One part must join motor, reducer and base on the shoulder axis of a SCARA arm. Heights are from the base's deck.

The deck has a 96 mm bore, 6.5 deep, and eight M4 threads on a 123 circle, first at 22.5°. The motor hangs below, its face at −6: 50 mm pilot, four M5 holes on a 70 circle at 45°. The reducer's fixed ring stands at +9: 85 mm across, twelve M4 holes on a 77 circle, held by M4 x 35 screws from below that need 26.5 mm above that face. Its own 66 x 1.5 O-ring seals that face inside the screw circle. The arm sweeps past at +13, and a stop pad on the deck begins 68.5 mm from the axis. Grease must not pass the motor's pilot; a 50 x 1 O-ring is available.

It carries 98 N m of twist and 90 N m of tilt, and about 10 kN sideways when a runaway meets its stop. We need 3,000 a year.

Everything here is round and shares one axis, so the flange is turned from C45 tube and then drilled from both sides.

A spigot of 95.96 mm enters the deck by 6 mm. In a runaway it presses on the casting with 10,000 / (96 × 5.5) = 19 MPa, so the eight screws need not locate anything. On top, a recess 1.5 mm deep centres the reducer's ring.

The rim is 135 mm across and 10.5 high, which leaves 1 mm to the stop pad and 2.5 mm under the arm. The M4 heads are sunk to lie below its top. From underneath, the reducer's screws are counterbored 6.5 mm, to end at the right height.

The motor's M5 threads are blind, so no grease can follow them. The O-ring sits in a step round the pilot bore.

CAD program (CadQuery, mm):

```python
"""J1 flange."""

import math
import cadquery as cq

FIT = 0.04  # the spigot under the deck's bore, on the diameter
LEAD_IN = 0.5
PITCH = {3: 0.5, 4: 0.7, 5: 0.8, 6: 1.0, 8: 1.25, 10: 1.5}
CLEAR = {3: 3.4, 4: 4.5, 5: 5.5, 6: 6.6, 8: 9, 10: 10.5}
COUNTERBORE = {3: 6, 4: 8, 5: 9.5}


def polar(radius, angle, centre=(0, 0)):
    return centre[0] + radius * math.cos(math.radians(angle)), centre[1] + radius * math.sin(math.radians(angle))


def bolt_circle(d, count, start=0, centre=(0, 0)):
    return [polar(d / 2, start + 360 * k / count, centre) for k in range(count)]


SERVO_PILOT, SERVO_PCD = 50, 70
SPLINE_D, SPLINE_PCD = 85, 77
SPLINE_HOLES = 12
MOTOR_SEAL = (50, 1)
SQUEEZED, SPREAD = 0.78, 1.32  # groove depth and width over cord
COLLAR_R = 67.5
DECK_BORE = 96
FLANGE_H, FLANGE_SPIGOT, FLANGE_SEAT, FLANGE_PCD = 10.5, 6, 9, 123
FLANGE_SCREWS, FLANGE_SCREW_SEAT, SPLINE_SCREW_SEAT = bolt_circle(FLANGE_PCD, 8, 22.5), 6, 0.5
THREAD_DEPTH = {3: 7, 4: 9.5, 5: 10.5, 10: 18.5}


def tap_drill_depth(m):
    return THREAD_DEPTH[m] + 2 * PITCH[m]


def motor_seal_seat(face, way):
    """From the flange's face into the motor's pilot bore."""
    inside, cord = MOTOR_SEAL
    outside, floor = inside / 2 + SPREAD * cord, face + way * SQUEEZED * cord
    return [(outside, face), (outside, floor), (inside / 2, floor)]


def j1_flange_profile():
    """(radius, height), from the bore's lower end round the outside."""
    pilot, spigot, seat, c = SERVO_PILOT / 2, (DECK_BORE - FIT) / 2, SPLINE_D / 2, LEAD_IN
    return [*motor_seal_seat(-FLANGE_SPIGOT, 1)[::-1], (spigot - c, -FLANGE_SPIGOT), (spigot, c - FLANGE_SPIGOT), (spigot, 0),
            (COLLAR_R - c, 0), (COLLAR_R, c), (COLLAR_R, FLANGE_H - c), (COLLAR_R - c, FLANGE_H),
            (seat + c, FLANGE_H), (seat, FLANGE_H - c), (seat, FLANGE_SEAT), (pilot, FLANGE_SEAT)]


motor_holes = bolt_circle(SERVO_PCD, 4, 45)
spline_holes = bolt_circle(SPLINE_PCD, SPLINE_HOLES)

top = cq.Workplane("XY", origin=(0, 0, FLANGE_H))
underside = cq.Workplane(cq.Plane(origin=(0, 0, -FLANGE_SPIGOT), xDir=(1, 0, 0), normal=(0, 0, -1)))

result = (
    cq.Workplane("XZ")
    .polyline(j1_flange_profile())
    .close()
    .revolve(360, (0, 0, 0), (0, 1, 0))
    .copyWorkplane(top)
    .pushPoints(FLANGE_SCREWS)
    .cboreHole(CLEAR[4], COUNTERBORE[4], FLANGE_H - FLANGE_SCREW_SEAT)
    .copyWorkplane(underside)
    .pushPoints(spline_holes)
    .cboreHole(CLEAR[4], COUNTERBORE[4], FLANGE_SPIGOT + SPLINE_SCREW_SEAT)
    .copyWorkplane(underside)
    .pushPoints(motor_holes)
    .hole(5, THREAD_DEPTH[5])
    .copyWorkplane(underside)
    .pushPoints(motor_holes)
    .hole(5 - PITCH[5], tap_drill_depth(5))
)
```
